A steering pivot joins a tugger's two-wheel drive to its suspension. Datum: floor on the steering axis. Millimetres.

- Bearings: two 25 x 47 x 12, stacked from z 124 to 148, in a fixed housing.
- Drive box: hangs on a cross pin of 8 diameter along x at z 92, between bush flanges at x ±20.2. The pin must be locked here.
- The box's top face lies at z 108 and has a 42 hole. Its rocking about the cross pin must stop at 2 to 3° each way.
- Angle sensor: a shaft of 6 diameter comes down the axis to z 145 and turns with the pivot. The sensor's thread ends at z 162.
- Loads: 360 N upward; 192 N of traction at floor level; the drive's 165 N hangs from it when raised.
- Motion: 90° each way, slowly.
- 300 a year.

Everything lies on one axis, so the part is turned from C45 bar. Traction acts 124 mm below the bearings' lower edge and gives 24 N m there, only 16 MPa in the 25 mm stem. The bearings feel it more: 12 mm between their centres makes up to 2.3 kN on each, which a 6005 carries at such slow turning.

The head is 40 mm across, just inside the yoke, with a reamed 8 mm cross hole. A tapped hole from below takes the set screw that locks the pin.

Above it, a 50 mm flange stands 1 mm over the box's top. The box meets its edge after 2.3° of rocking, so no extra stop is needed. A 30 mm shoulder takes the upward load into the inner ring, and a circlip groove above the bearings carries the hanging drive.

The top ends in a 14 mm neck at z = 161 mm, with a 6.1 mm bore and an M4 set screw for the sensor's shaft. Zinc plating protects the part; the bearing seat is masked.

CAD program (FreeCAD, mm):

```python
"""Kingpin."""

import FreeCAD as App
import Part
from FreeCAD import Vector

PIN_D = 8
BOX_TOP = 108
KINGPIN_D = 25
KINGPIN_TOP = 161
BEARING_Z = 124
POT_SCREW_Z = 156
KINGPIN_HEAD, KINGPIN_FLANGE, KINGPIN_FOOT = 40, 50, 82
ROCK_Z = 92
ROCK_GAP = 1
X = Vector(1, 0, 0)
Z = Vector(0, 0, 1)


def turned(*corners):
    """A half section (radius, z), standing in the XZ plane."""
    points = [Vector(x, 0, z) for x, z in corners]
    return Part.Face(Part.makePolygon(points + points[:1]))


def drilled(diameter, depth, points, way=-Z):
    """Plain holes that start at the points and run that way."""
    return [Part.makeCylinder(diameter / 2, depth, Vector(*p), way) for p in points]


r, head, flange, under, clip = KINGPIN_D / 2, KINGPIN_HEAD / 2, KINGPIN_FLANGE / 2, BOX_TOP + ROCK_GAP, BEARING_Z + 24
# DIN 471 groove for 25; the potentiometer's shaft enters its top
pin = turned((0, KINGPIN_FOOT), (head - 1, KINGPIN_FOOT), (head, KINGPIN_FOOT + 1), (head, under), (flange, under), (flange, under + 4.5), (flange - 0.5, under + 5), (15, under + 5), (15, BEARING_Z), (r, BEARING_Z),
             (r, clip), (11.95, clip), (11.95, clip + 1.3), (r, clip + 1.3), (r, clip + 3), (r - 0.7, clip + 3.7), (7, clip + 3.7), (7, KINGPIN_TOP - 0.5), (6.5, KINGPIN_TOP),
             (3.05, KINGPIN_TOP), (3.05, KINGPIN_TOP - 18), (0, KINGPIN_TOP - 18)).revolve(Vector(0, 0, 0), Z, 360)
pin = pin.cut(drilled(PIN_D, 2 * head, [(head, 0, ROCK_Z)], -X) + drilled(6, ROCK_Z - KINGPIN_FOOT, [(0, 0, ROCK_Z)]) + drilled(4, 7, [(7, 0, POT_SCREW_Z)], -X))

result = pin.removeSplitter()
Part.show(result)
```
